Job: hold a barrel photocell level, pointing across a conveyor at passing eggs, and let its height be set to the grade of egg.

- Sensor: M12 x 1 thread, 66 mm long, 35 g, clamped by two nuts 18 mm across flats.
- Seat: a level shelf beside the conveyor's rail, with M4 screws 20 and 38 mm outward from the rail's outer face.
- The beam runs 32 mm above the shelf, square to the rail and in line with the screws. It must be adjustable by at least 3 mm up and down.
- A tray guide stands 25 mm inward of the rail's outer face; stay clear of it.
- The shelf is 30 mm wide.
- Dusty room, wiped with a damp cloth.
- Yearly need: 60.

The sensor's nuts need a flat upright plate and the shelf needs a flat foot, so this is an angle: 304 sheet, laser-cut and bent once. With only 35 g to carry, 2 mm is enough, and the nuts clamp it well.

The foot is 50 mm long and as wide as the shelf, 30 mm, with 4.5 mm holes at 22 and 40 mm from the upright's front. That puts the upright's front 2 mm inside the rail's outer face, 23 mm clear of the tray guide.

The upright is 46 mm high. Its slot is 12.3 mm wide and lets the sensor move 4 mm either way about 32 mm. It leaves 8.8 mm of sheet on each side for the nuts to bear on. At the top setting the nut's flats reach 45 mm, still on the plate.

How far the sensor stands from the eggs is set along its own thread, so no second slot is needed.

CAD program (CadQuery, mm):

```python
"""Photocell holder. The origin is the bend's outer corner, level with the shelf and 2 inside the rail's outer face; x runs outward and z up.

CELL_Z and CELL_SHELF_Z are heights above the floor. CELL_HOLDER_Y and CELL_SCREWS_Y are measured from the conveyor's middle, with the rail's outer face at -200.
"""

import cadquery as cq

CLEAR = {3: 3.4, 4: 4.5, 5: 5.5, 6: 6.6, 8: 9, 10: 10.5}
CELL_Z, CELL_SHELF_Z, CELL_HOLDER_Y = 810, 778, -198  # the beam passes 6 over the tray's posts and 9 under the eggs' tops
CELL_SLIDE = 8  # its height is set to the grade of egg
CELL_HOLDER = (50, 46, 30)
CELL_SCREWS_Y = (-220, -238)
THIN, SENSOR_HOLE = 2, 12.3


def bracket(size, t):
    """Sheet with one bend of radius t; the outer corner is the origin."""
    long, high, width = size
    return (
        cq.Workplane("XZ")
        .moveTo(long, 0)
        .lineTo(long, t)
        .lineTo(2 * t, t)
        .tangentArcPoint((-t, t))
        .lineTo(t, high)
        .lineTo(0, high)
        .lineTo(0, 2 * t)
        .tangentArcPoint((2 * t, -2 * t))
        .close()
        .extrude(width / 2, both=True)
    )


result = (
    bracket(CELL_HOLDER, THIN)
    .copyWorkplane(cq.Workplane("XY", origin=(0, 0, THIN)))
    .pushPoints([(CELL_HOLDER_Y - y, 0) for y in CELL_SCREWS_Y])
    .hole(CLEAR[4], THIN)
    .copyWorkplane(cq.Workplane("YZ", origin=(0, 0, CELL_Z - CELL_SHELF_Z)))
    .slot2D(CELL_SLIDE + SENSOR_HOLE, SENSOR_HOLE, 90)
    .cutBlind(THIN)
)
```
